- Hang a small pump under a plastic spray tank, so that its pipe connection carries no weight.
- Datum: the pump's axis, at the outer face of its 80 mm flange.
- Flange: two M4 bolts above the axis, at ±24.4 mm and 24.4 mm high.
- The motor sticks out through this plane. It is 50 mm across, and 53 mm at the flange's face, where a 1.5 mm fillet runs round its root, with a boss on top that reaches 32.3 mm above the axis and is 6.6 mm wide.
- Tank: two M5 inserts facing down, at ±50 mm, 9 mm back toward the tank's middle. Their faces are 43.2 mm above the axis.
- The tank is moulded, so the inserts may be off by half a millimetre.
- Pump: about 0.5 kg; landings at 2 g.
- Constantly splashed with pesticide and fertiliser.
- Yearly need: 4,000.

Ten newtons at 2 g hardly load a bracket, so handling and corrosion set the sheet: 1.5 mm of stainless 304, laser-cut, bent once, tumbled and blackened.

The upright part lies on the flange and straddles the motor. Its notch is 38 mm wide and ends 34 mm above the axis, which clears the boss by 1.7 mm; the rounded lower corners pass the fillet at the motor's root, 53 mm across, by about 0.8 mm. Below, it is 62 mm wide, enough for the two flange bolts. Above the motor it widens to 116 mm to reach the inserts.

At the top a 17 mm foot turns back toward the tank's middle and lies flat on both inserts. Its holes are 6.6 mm for M5 screws, so the moulded inserts can be 0.8 mm out of place. The holes at the pump are 4.5 mm for M4, a closer fit, because the pump's flange is accurate.

CAD program (build123d, mm):

```python
"""Pump bracket."""

import math
from build123d import *

CLEAR = {3: 3.4, 4: 4.5, 5: 5.5, 6: 6.6, 8: 8.4}
BOSS_T = 2
BOSS_AT = (78, 50, 188.2)
PUMP_Z = 143
PUMP_X = 80
PUMP_BOLT_R = 34.5
CUT = Mode.SUBTRACT
FRONT = Plane.XZ  # sketch x, z; its normal points to -y
ACROSS = Plane.YZ  # sketch y, z; its normal points to +x
SIDES = (-1, 1)


def slope(angle):
    return math.tan(math.radians(angle))


def polar(r, angle):
    return r * math.cos(math.radians(angle)), r * math.sin(math.radians(angle))


def around(r, count, start=0):
    return [polar(r, start + 360 * k / count) for k in range(count)]


def both_x(*half):
    return [*half, *[(-p[0], *p[1:]) for p in reversed(half) if p[0]]]


def outline(points, r=0):
    """A polygon with rounded corners; a third number gives a corner its own radius."""
    if sum(p[0] * q[1] - p[1] * q[0] for p, q in zip(points, [*points[1:], points[0]])) < 0:
        points = points[::-1]
    face = Face(Wire.make_polygon([(*p[:2], 0) for p in points]))
    for p in points:
        if radius := p[2] if len(p) > 2 else r:
            face = face.fillet_2d(radius, [face.vertices().sort_by_distance((*p[:2], 0))[0]])
    return face


def pad(sketch, z0, z1, draft=0, mode=Mode.ADD, on=Plane.XY):
    """Extrudes a sketch on a plane from z0 to z1; draft narrows it toward z1."""
    solids = [Solid.extrude(face, (0, 0, abs(z1 - z0))) for face in sketch.faces()]
    if draft:
        solids = [s.draft(s.faces().sort_by(Axis.Z)[1:-1], Plane.XY, draft) for s in solids]
    return add([on.location * Pos(0, 0, z0) * (s if z1 > z0 else s.mirror(Plane.XY)) for s in solids], mode=mode)


def pegs(spots, d, z0, z1, draft=0, mode=Mode.ADD, on=Plane.XY):
    """Round bosses or holes, d across at z0; draft narrows them toward z1."""
    h, solids = abs(z1 - z0), []
    for x, y in spots:
        foot = Plane((x, y, z0), x_dir=(1, 0, 0), z_dir=(0, 0, z1 - z0))
        solids.append(on.location * (Solid.make_cone(d / 2, d / 2 - h * slope(draft), h, foot) if draft else Solid.make_cylinder(d / 2, h, foot)))
    return add(solids, mode=mode)


HOUSING_T = 4
CUP_T = 3
HANGER_T, HANGER_LOW, HANGER_W, HANGER_NOTCH, HANGER_FOOT = 1.5, 18.5, 62, (19, 34), 17
HANGER_X, HANGER_TOP = PUMP_X + CUP_T + HOUSING_T, BOSS_AT[2] - BOSS_T - PUMP_Z
HANGER_BOLTS, HANGER_SCREWS = around(PUMP_BOLT_R, 4, 45)[:2], [(BOSS_AT[0] - HANGER_X, s * BOSS_AT[1]) for s in SIDES]


def hanger_outline(top):
    """The upright leg, which straddles the motor; it runs on to top."""
    wide = BOSS_AT[1] + 8
    return outline(both_x((*HANGER_NOTCH, 5), (HANGER_NOTCH[0], HANGER_LOW, 2), (HANGER_W / 2, HANGER_LOW, 4), (wide, HANGER_NOTCH[1], 4), (wide, top)))


t, top = HANGER_T, HANGER_TOP
with BuildPart() as bracket:
    pad(outline([(0, 0), (t, 0), (t, top, 2 * t), (-HANGER_FOOT, top), (-HANGER_FOOT, top - t), (0, top - t, t)]), -80, 80, on=FRONT)
    pad(hanger_outline(top + 1), -HANGER_FOOT, t, mode=Mode.INTERSECT, on=ACROSS)
    pegs(HANGER_BOLTS, CLEAR[4], 0, t, mode=CUT, on=ACROSS)
    pegs(HANGER_SCREWS, CLEAR[6], top - t, top, mode=CUT)

result = bracket.part
```
